- Hinges a pull bar to a scrap tray on wheels that rolls under a laser cutter. Two ears form a fork.
- Datum: the hinge axis, horizontal, 115 above the floor.
- Tray: flat vertical end wall of 2 mm sheet steel DC01, 24 behind the axis, from 44 to 184 above the floor; the ears are fixed to it permanently.
- Bar: tube of 22, on an M8 bolt, with 0.5 play to each ear. It lies on the floor when not in use and swings up to be pulled. Its end reaches 14 past the axis toward the tray.
- Loads: 600 N of pull shared by two ears, and 100 N sideways at the bar's handle, 575 from the axis.
- Knocks from scrap and shoes; no sharp points at shin height.
- 1,600 a year.

The sideways pull decides this part, not the straight one. It levers the bar against the nose of one ear and, 32 mm further in, its end against the other: 100 x 589 / 32 = 1.84 kN, square to the plate. Straight pulling adds only 300 N along each ear.

I cut it from 6 mm S235 plate by laser and weld it to a 4 mm plate on the tray's end wall. The shape widens from a rounded nose to 84 at that plate, so the weld is long where the load arrives and the ear still fits well inside the plate's height. There 1.84 kN on a lever of 38 makes 70 N·m on 84 x 6² / 6 = 504 mm³, or 139 N/mm², against a yield of 235.

The wall alone wouldn't hold. It is 2 mm sheet and would take half of the 70 N·m to each side of the ear: 35 N·m on 84 x 2² / 6 = 56 mm³ makes 625 N/mm², against a yield of 280 at most, so the sideways pull would bend the tray. I therefore ask the tray's designer for a plate of S235, 4 thick, 500 wide and 120 high, welded all round to the wall, from 50 to 170 above the floor, and the ears are welded to that. Beside the ear it sees 35 N·m on 84 x 4² / 6 = 224 mm³, or 156 N/mm², against a yield of 235. Its ends, 20 from the tray's sides, load the wall with only 100 x 595 / 500 = 119 N each.

The ear ends 20 behind the axis to leave room for this plate, so the axis stays 24 from the wall. The edge of the bar's end swings on a radius of √(14² + 11²) = 17.8 and clears the plate by 2.2.

The nose reaches 18 past the axis, with its corners rounded to 14 for people's shins. The hole is a normal clearance for M8. With no left or right version, any two ears make a fork.

The part in FreeCAD (millimetres):

```python
"""Drawbar ear."""

import FreeCAD as App
import Part
from FreeCAD import Vector

CLEAR = {3: 3.4, 4: 4.5, 5: 5.5, 6: 6.6, 8: 9, 10: 11}  # clearance holes
BAR_PIN = (-24, 0, 115)
EAR_T = 6
WALL_PLATE_T = 4  # the tray's plate between ear and wall
Y = Vector(0, 1, 0)

back = -BAR_PIN[0] - WALL_PLATE_T
corners = [(back, -42), (back, 42), (-18, 14), (-18, -14)]
points = [Vector(x, -EAR_T / 2, z) for x, z in corners]
outline = Part.makePolygon(points + points[:1])
part = Part.Face(outline).extrude(Y * EAR_T)

# The two corners at the narrow end, along Y
nose = [e for e in part.Edges
        if abs(e.CenterOfMass.x + 18) < 1e-4 and abs(e.CenterOfMass.y) < 1e-4]
part = part.makeFillet(14, nose)

part = part.cut(Part.makeCylinder(CLEAR[8] / 2, EAR_T, Vector(0, -EAR_T / 2, 0), Y))

result = part
Part.show(result)
```
